The fryer's crumb collector is a loose tube, 180 mm outside, that hangs in the neck under the oil pot. You're designing the ring at its top, which carries it and keeps the oil in.

Datum is the neck's ledge and axis. The ledge has a 185 mm hole. Above it the neck's bore is 200 mm, with a 4 mm radius in the corner, straight up to 14.5 mm; then it flares out at 45°. The neck is spun, so don't count on an exact bore. The pot's drain opens 25 mm above the ledge, and the collector's rim should be level with that. A loose 3 mm plate stands on the rim, on shoulders 86 to 98 mm from the axis.

Pressure and oil push down with up to 1.2 kN. The cook lifts the collector by a loop on one side, so it comes up tilted. On the way out, the heaters leave 107 mm from the axis. Oil is up to 190 °C. Yearly need: 1,200.

I turn the ring from 304 stainless and weld it to the tube, with a bore of 180.3 mm to slip over it. It is 25 mm high, which brings the rim level with the drain.

The outside is 198.6 mm. That leaves 1.4 mm of play in the neck, so the ring doesn't wedge when it is pulled up from one side. A 3.5 mm chamfer below clears the neck's corner radius, and the flat inside it rests on the ledge, 3.3 mm wide when centred. At 1.2 kN that is only about 0.6 MPa.

Sealing is left to an FKM O-ring of 7 mm cord in a groove 8 mm wide, from 5 to 13 mm up, where the neck is straight. The groove's floor is 188.4 mm across, so the cord is squeezed from 7 to 5.8 mm. A cord this fat takes up the scatter of a spun bore. Unsqueezed, it reaches 101 mm from the axis and still passes the heaters.

CAD program (CadQuery, mm):

```python
"""Collector ring."""

import cadquery as cq

COLLECTOR_D = 180
RING_D = 198.6
RING_H = 25
RING_GROOVE = (188.4, 5, 13)

r, bore, (groove, z0, z1) = RING_D / 2, COLLECTOR_D / 2 + 0.15, RING_GROOVE

result = (
    cq.Workplane("XZ")
    .polyline([
        (bore, 0),
        (r - 3.5, 0),
        (r, 3.5),
        (r, z0),
        (groove / 2, z0),
        (groove / 2, z1),
        (r, z1),
        (r, RING_H - 1),
        (r - 1, RING_H),
        (bore, RING_H),
    ])
    .close()
    .revolve(360, (0, 0), (0, 1))
)
```
